- Top layer of a transfer cart's deck. It stops pallets from sliding and softens their landing.
- Deck: flat painted steel plate, 1,575 × 1,075; its centre is the datum.
- Eight screw and lifting heads, up to 40 across, rise 10 above the plate through 41 mm holes. They stand at (0, ±500), (±750, 0) and (±750, ±500), and must stay reachable.
- Bought plugs, 41 across at the top, 42.2 below and 5 thick, close those places. Pallets must not rest on them.
- Load: 3,000 kg on a 1,200 × 800 pallet. Braking pushes it sideways with up to 0.2 of its weight.
- Indoors, dry; forklift tines may scrape it.
- 40 a year.

The heads and plugs set the thickness: 10 for the head, 5 for the plug and 0.5 so that the plug lies below the surface come to 15.5. I take 16. The pallet then rests on rubber alone.

Natural rubber grips wood and steel well above the 0.2 that braking asks for. Under a pallet's three runners its load is about 29,430 / (3 × 100 × 1,200) = 0.08 MPa, so it barely sinks. It also tolerates scraping.

The mat covers the whole plate, so no steel edge shows for a pallet to catch. Its eight holes match the plate's 41, and the plugs press into them.

It is cut by water jet from sheet in one piece, as a laser would char rubber this thick, and glued down, which leaves no fasteners in the load surface.

The model, in OpenSCAD:

```openscad
// Mat.

$fn = 96;

DECK_L = 1575;
DECK_W = 1075;
DECK_R = 2;
MAT_T = 16;
PLUG_D = 41;
RAIL_Y = 500;
END_X = 750;

function both(size) = [-size, size];
function grid(xs, ys) = [for (x = xs, y = ys) [x, y]];

DECK_BOLTS = concat(grid([0], both(RAIL_Y)), grid(both(END_X), [0]));
LIFT_POINTS = grid(both(END_X), both(RAIL_Y));

module rounds(spots, d) {
    for (spot = spots)
        translate(spot) circle(d = d);
}

module pad(length, width, radius) {
    offset(r = radius)
        square([length - 2 * radius, width - 2 * radius], center = true);
}

linear_extrude(height = MAT_T)
    difference() {
        pad(DECK_L, DECK_W, DECK_R);
        rounds(concat(DECK_BOLTS, LIFT_POINTS), PLUG_D);
    }
```
